The valve spring of a coolant drain coupling has to be held in from behind, by a piece that also lets the coolant through. The coupling's rear end is a 12.3 mm round tail with an M10 x 1 thread, 12 mm deep. The spring, 8.6 mm outside and 6.8 mm inside, must stand on a flat face 10 mm in from that end, and pushes with 17 to 26 N. The valve's tubular tail, 6.4 mm outside and 4.8 mm inside, stops on the same face. Nothing may stick out beyond the 12.3 mm tail sideways, because the coupling, with this piece in it, goes tail first through a threaded port as far as its hexagon. The passage should be at least 18 mm², as in the valve's tail. Quantity: 2,000 a year.

One hole can do two jobs. A 5 mm hexagon key needs a socket, and broached right through at 5.1 mm across flats it gives 22.5 mm² for the coolant. A through hole also lets the chips out.

The hexagon's corners lie on 5.9 mm. The valve's 6.4 mm tail still lands on solid metal outside them, and so does the spring.

I turn the piece from 316 bar. Its thread is M10 x 1, and a 12 mm head, 1.5 mm thick, stops on the coupling's end, so the spring face always lies 10 mm in without any measuring. The head stays inside the 12.3 mm tail and goes through the port ahead of it. An 8.5 mm relief under the head lets the thread run out and the head seat flat. The load is only 26 N, so thread-locking adhesive is there against loosening rather than for strength.

CAD program (FreeCAD, mm):

```python
"""Spring retainer. The coupling's rear end lies at z = -24, and z rises into the coupling."""

import math

import FreeCAD as App
import Part
from FreeCAD import Vector

ENGAGEMENT = 29.4
STROKE = 10.4
SOCKET_L = 40
VALVE_FACE = SOCKET_L - ENGAGEMENT + STROKE
HEAD_L = 4
SPRING_L = 30
SPRING_TOP = VALVE_FACE - HEAD_L - 1
SPRING_FOOT = SPRING_TOP - SPRING_L
DRAIN_END = -24
RETAINER_THREAD = 10
RETAINER_HEAD = (12, 1.5)
RETAINER_KEY = 5

RETAINER_BACK, RETAINER_NECK = DRAIN_END - RETAINER_HEAD[1], DRAIN_END + 2

head = Part.makeCylinder(RETAINER_HEAD[0] / 2, RETAINER_HEAD[1], Vector(0, 0, RETAINER_BACK))
head = head.makeChamfer(0.3, [e for e in head.Edges if e.BoundBox.ZMax < RETAINER_BACK + 0.1])

neck = Part.makeCylinder(
    (RETAINER_THREAD - 1.5) / 2, RETAINER_NECK - DRAIN_END, Vector(0, 0, DRAIN_END)
)

thread = Part.makeCylinder(
    RETAINER_THREAD / 2, SPRING_FOOT - RETAINER_NECK, Vector(0, 0, RETAINER_NECK)
)
thread = thread.makeChamfer(0.6, [e for e in thread.Edges if e.BoundBox.ZMin > SPRING_FOOT - 0.1])

# the key's hexagon is also the coolant's way
key_r = (RETAINER_KEY + 0.1) / math.cos(math.pi / 6) / 2
corners = [
    Vector(key_r * math.cos(i * math.pi / 3), key_r * math.sin(i * math.pi / 3), RETAINER_BACK - 1)
    for i in range(6)
]
key = Part.Face(Part.makePolygon(corners + corners[:1])).extrude(
    Vector(0, 0, SPRING_FOOT - RETAINER_BACK + 2)
)

retainer = head.multiFuse([neck, thread]).cut(key).removeSplitter()

result = retainer
Part.show(result)
```
